A robot's hip drive holds up to 141 Nm at every step and gets warm. Its rear stands out of a bracket and needs a guard that also carries off the motor's heat. Quantity: 60 a year, two per robot.

Measure z backwards from the bracket's rear face along the drive's axis, and angles from the top. The drive's housing is 109.91 mm across. It is fully round to z = 18; from there to z = 44 it is fluted, with five lands left at that diameter, each 12 mm wide, at 60, 120, 180, 240 and 300 degrees. The motor's heat comes out there.

A plastic cap closes the rear at z = 58. It is 131 mm across, with M3 screws at 60, 120, 240 and 300 degrees on a 122 mm circle. A 7 mm cable enters from above at about z = 20. Stay within the bracket's 134 mm outline. Expect knocks and dust.

Heat rules out plastic, so I turn the drum from 6061, which conducts well and machines easily, and mill the inside.

A collar 120 mm across fits the housing over the first 10 mm. Behind it the drum steps out to 132 mm, with a wall only 2 mm thick. Five ribs, 9 mm wide, run in from this wall to a 110 mm bore and lie on the housing's lands. The gap is 0.045 mm and is filled with thermal paste. Over the ribs' 1,450 mm² or so, a paste of 1 W/mK adds only 0.03 K/W.

Four ribs also take the cap's M3 threads, so no extra bosses are needed. There is no rib at the top, where a slot 9 mm wide lets the cable in. It is 22.5 mm long, as the cable comes in at a slant. The 7 mm cable alone would leave about 1 mm open to dust on each side and several millimetres lengthways, so once it is in place, I have the slot closed round it with neutral-cure silicone, which also keeps the cable off the edges. To draw the cable out again, the silicone must be cut away. Two M4 set screws in the collar hold the drum on the drive. Three fine grooves run round the outside.

The part in build123d (millimetres):

```python
"""Hip drum. Guard and heat sink round the roll drive, along z from the bracket's back. Its collar and five ribs lie on the drive's housing, in thermal paste."""

import math
from types import SimpleNamespace
from typing import NamedTuple
from build123d import *

ADD = Mode.ADD
CUT = Mode.SUBTRACT
X, Y, Z = Vector(1, 0, 0), Vector(0, 1, 0), Vector(0, 0, 1)
WAYS = {"x": X, "y": Y, "z": Z}
VIEWS = {"x": Plane.YZ, "y": Plane.XZ, "z": Plane.XY}  # sketches across x are (y, z), across y (x, z), across z (x, y)
CAP = "ISO4762"
TAPPING = "TAPPING"
PITCH = {2.5: 0.45, 3: 0.5, 4: 0.7, 5: 0.8, 6: 1, 8: 1.25, 10: 1.5}
SEAT_DOWEL_ANGLE = 165


class Bolts(NamedTuple):
    """Screws of one size: what they pass through is `grip` thick, and their heads look toward `out`."""
    kind: str
    m: float
    length: float
    grip: float
    out: Vector
    seats: list


def bolts(kind, m, length, grip, way, level, spots):
    axis = way[1]
    seats = [VIEWS[axis].from_local_coords(spot) + WAYS[axis] * level for spot in spots]
    return Bolts(kind, m, length, grip, WAYS[axis] * (1 if way[0] == "+" else -1), seats)


def polar(radius, angle, centre=(0, 0)):
    return centre[0] + radius * math.cos(math.radians(angle)), centre[1] + radius * math.sin(math.radians(angle))


def circle_of(d, count, centre=(0, 0), start=None):
    return [polar(d / 2, (180 / count if start is None else start) + 360 * k / count, centre) for k in range(count)]


def facing(origin, z_dir, x_dir):
    return Plane(origin, x_dir=x_dir, z_dir=z_dir)


ROLLER_WIDTH = 8
RING_THICK = 3
BELL_PLATE = 2.5
BOARD_THICK = 1.6
RING_SPIGOT = 1
RING_GAP = 0.1
CARTRIDGE_PLAY = 0.09
SEAT_LIP = 0.8
CAP_DEPTH = 7.4
GEAR_BOSS = 3
GEAR_EFFICIENCY = 0.85
BRAKE_LENGTH, SOLENOID = 5, (9, 10, 6)
BRAKE_BOLT = (6, 10, 5)
PLUG_PITCH = 3


def drive_size(like=None, **sizes):
    """A size that is `like` another shares its groups of parts, except those named in `own`."""
    given = {**(like.given if like else {}), **sizes}
    d = SimpleNamespace(given=given, **given)
    d.source = {group: like.source[group] if like and group not in d.own else d for group in ("seal", "output", "gear", "motor", "back", "tube")}
    d.z_heads = -0.5 - d.mount_m
    d.z_roller = d.z_heads - RING_THICK
    d.z_gear = d.z_roller - d.rollers * ROLLER_WIDTH
    d.z_output = d.z_gear - 1.5
    d.z_tube = d.z_output + 4
    d.z_web = d.z_gear - d.gear_length
    d.z_mesh = (d.z_output + d.z_web) / 2
    d.z_stator = d.z_web - SEAT_LIP - 4
    d.z_bell = d.z_stator - d.stator_length - 1
    d.z_brake = d.z_bell - BELL_PLATE
    d.z_encoder = d.z_brake - BRAKE_LENGTH - 0.5
    d.z_board = d.z_encoder - 3.5
    d.z_cap = d.z_board - BOARD_THICK
    d.z_end = d.z_cap - CAP_DEPTH
    d.sleeve, d.seal, d.stud_circle = d.roller_bore + 5, d.roller_bore + 12, d.gear - 9
    d.board, d.room = d.stator - 1, d.stator - 4
    d.lead_x, d.solenoid_y = (d.lead + 2 - d.room) / 2, -(d.star + 2 + SOLENOID[1]) / 2 - d.bolted * BRAKE_BOLT[1]
    d.brake_lead_y = d.solenoid_y - 3
    sun, planet, fixed, step, output = d.teeth
    d.ratio = round((1 + fixed / sun) / (1 - fixed * step / (planet * output)), 1)
    d.rated = math.floor(d.motor_nm[0] * d.ratio * GEAR_EFFICIENCY)
    d.plug_wide, d.ribs, d.ears = PLUG_PITCH * d.plug_columns + 3.6, circle_of(d.stator + 5, 3, start=0), circle_of(d.stator + 3, 2)
    d.z_flange, d.dowel_spot = d.z_roller + RING_SPIGOT - RING_GAP, polar(d.mount_circle / 2, SEAT_DOWEL_ANGLE)
    d.bell_bolts = bolts(CAP, 2.5, 20, d.z_bell - d.z_cap, "-z", d.z_cap, d.ribs[:1])
    d.cap_bolts = bolts(CAP, 2.5, 20, d.z_bell - d.z_cap + 2.5, "-z", d.z_cap - 2.5, d.ribs[1:])
    d.board_bolts = bolts(CAP, 2.5, 6, BOARD_THICK, "-z", d.z_cap, d.ears)
    d.ring_bolts = bolts(CAP, 2.5, 6, RING_THICK - RING_SPIGOT, "+z", d.z_heads, circle_of(d.mount_circle, 2, start=0))
    d.gear_bolts = bolts(CAP, d.gear_m, 6, 2.3, "+z", d.z_output + GEAR_BOSS + 2.5, circle_of(d.gear_circle, d.out_count, start=0)[1:])
    return d


LARGE = drive_size(name="L", flange=128, body=110, seat=12, mount_circle=119, mount_count=8, mount_m=4, mount_screw=16, dowelled=False,
                   pilot=50, out_circle=70, out_count=10, out_m=6, roller_bore=90, roller=106, rollers=1, tilt_nm=850,
                   gear=97, gear_room=102, gear_length=21, module=1, teeth=(21, 35, 91, 30, 86), planets=4, gear_circle=72, gear_m=4, boss=7, relief=12, peg_play=0.13,
                   stator=100, stator_bore=68, stator_length=24, motor_nm=(2, 6), peak=280, lead=7, plug_x=30, plug="Drive plug", plug_columns=5,
                   star=50, spoke=(8, 2.5), bolted=True, brake_nm=4, lands=(), grams=dict(roller=135, ring=322, output=139, sun=14, stator=480, rotor=170, star=24))
HIP_ROLL = drive_size(LARGE, name="R", own=("gear",), teeth=(21, 35, 91, 32, 88), brake_nm=2.5, lands=(60, 120, 180, 240, 300), grams=dict(ring=330, output=143, sun=14, star=24))
HEAT_LAND = 12
HIP_FORWARD = 30
HIP_MITRE = SimpleNamespace(r=52, wall=2.5, back=64, out=80, floor=7, sink=7, flat=41, groove=0, screws=(14, 44), drive=LARGE)
HIP_ROLL_DRIVE = facing((HIP_MITRE.back - HIP_FORWARD, 0, 0), -X, Z)
HIP_RING_X = (HIP_ROLL_DRIVE.origin.X + LARGE.seat, 56)
DRUM_X = (66, 114)
DRUM = 132
HIP_CAP_BOLTS = bolts(CAP, 3, 8, 3, "+z", 3, [polar(61, a) for a in HIP_ROLL.lands if a != 180])


def disc(d, centre=(0, 0)):
    return Face(Wire.make_circle(d / 2, Plane((*centre, 0))))


def chain(arcs):
    """A face bounded by (start, middle, end) arcs or single points, joined by straight lines."""
    edges = []
    for this, after in zip(arcs, arcs[1:] + arcs[:1]):
        if len(this) == 3:
            edges.append(Edge.make_three_point_arc(*this))
        if (after[0] - this[-1]).length > 1e-6:
            edges.append(Edge.make_line(this[-1], after[0]))
    face = Face(Wire(edges))
    return face if face.normal_at().Z > 0 else -face


def wrap(circles, inset=0):
    """The outline of a band laid anticlockwise round circles (u, v, r); it passes behind those with a negative r."""
    circles = [(Vector(u, v), r - inset) for u, v, r in circles]
    normals = []
    for (p, r), (q, s) in zip(circles, circles[1:] + circles[:1]):
        normals.append(math.atan2((q - p).Y, (q - p).X) - math.acos((r - s) / (q - p).length))
    arcs = []
    for (p, r), a, b in zip(circles, normals[-1:] + normals[:-1], normals):
        sweep = (b - a) % math.tau if r > 0 else -((a - b) % math.tau)
        arcs.append([p + Vector(math.cos(t), math.sin(t)) * r for t in (a, a + sweep / 2, b)] if r else [p])
    return chain(arcs)


def slot(a, b, width):
    return wrap([(*a, width / 2), (*b, width / 2)])


def eased(sketch, r):
    """A pocket's outline with the cutter's radius in each sharp corner."""
    faces = []
    for face in sketch.faces():
        sharp = []
        for vertex in face.vertices():
            p = Vector(vertex)
            ways = [e.tangent_at(t) for e in face.edges() for t in (0, 1) if (e.position_at(t) - p).length < 1e-4]
            if len(ways) == 2 and abs(ways[0].dot(ways[1])) < 0.999:
                sharp.append(vertex)
        faces.append(face.fillet_2d(r, sharp) if sharp else face)
    return faces


def laid(axis, face, level):
    return Pos(WAYS[axis] * level) * (VIEWS[axis] * face)


def slab(axis, sketch, start, end, mode=ADD):
    """Extrudes a sketch, or several, along an axis."""
    faces = [face for item in (sketch if isinstance(sketch, list) else [sketch]) for face in item.faces()]
    extrude([laid(axis, face, min(start, end)) for face in faces], abs(end - start), dir=WAYS[axis], mode=mode)


def chamfered(profile):
    """The corners of a section of (diameter, z); (diameter, z, c) is a corner with a chamfer."""
    points, plain = [], [Vector(p[0] / 2, 0, p[1]) for p in profile]
    for before, p, after, given in zip(plain[-1:] + plain[:-1], plain, plain[1:] + plain[:1], profile):
        points += [p + (q - p).normalized() * given[2] for q in (before, after)] if len(given) == 3 else [p]
    return points


def turned(profile, plane=Plane.XY, mode=ADD):
    revolve(plane * Face(Wire.make_polygon(chamfered(profile))), Axis(plane.origin, plane.z_dir), mode=mode)


def pegs(seats, out, d, start, end, mode=CUT):
    """Round holes or bosses at the seats, from start to end along out."""
    add([Solid.make_cylinder(d / 2, end - start, Plane(seat + out * start, z_dir=out)) for seat in seats], mode=mode)


def moved(screws, plane):
    out = plane.from_local_coords(screws.out) - plane.origin
    return screws._replace(out=out, seats=[plane.from_local_coords(seat) for seat in screws.seats])


def tapped(screws, through=0):
    """Threads for the screws: blind, or through a wall that thick."""
    if screws.kind == TAPPING:
        pegs(screws.seats, screws.out, 2.3, -screws.length - 2, -screws.grip)
    elif through:
        pegs(screws.seats, screws.out, screws.m, -screws.grip - through, -screws.grip)
    else:
        pitch = PITCH[screws.m]
        pegs(screws.seats, screws.out, screws.m, -screws.length - 2 * pitch, -screws.grip)
        pegs(screws.seats, screws.out, screws.m - pitch, -screws.length - 4 * pitch, -screws.grip)


DRUM_STEP, DRUM_END = (x - HIP_RING_X[1] for x in DRUM_X)
DRUM_GROOVES = [(DRUM - 1, z, z + 1) for z in (24, 29, 51)]
DRUM_SET_SCREWS = [facing(way * ((LARGE.body - CARTRIDGE_PLAY) / 2 + 5) + Z * DRUM_STEP / 2, way, Z) for way in (-X, Y)]


def drum_section():
    return [(LARGE.body, 0, 0.5), (LARGE.body + 10, 0), (LARGE.body + 10, DRUM_STEP), (DRUM, DRUM_STEP, 1), (DRUM, DRUM_END), (LARGE.body, DRUM_END)]


ribs = [slot(polar(45, a), polar(70, a), HEAT_LAND - 3) for a in HIP_ROLL.lands]
with BuildPart() as part:
    turned(drum_section())
    for root, start, end in DRUM_GROOVES:
        slab("z", disc(DRUM + 1) - disc(root), start, end, CUT)
    slab("z", eased(disc(DRUM - 4) - ribs, 5.5), DRUM_STEP + 2, DRUM_END, CUT)
    tapped(moved(HIP_CAP_BOLTS, Plane.XY.offset(DRUM_END)))
    for seat in DRUM_SET_SCREWS:
        pegs([seat.origin], seat.z_dir, 4, -6, 1)
    slab("x", slot((0, DRUM_STEP + 5.5), (0, DRUM_STEP + 19), 9), 60, DRUM, CUT)  # cable way, closed round the cable with neutral-cure silicone

result = part.part
```
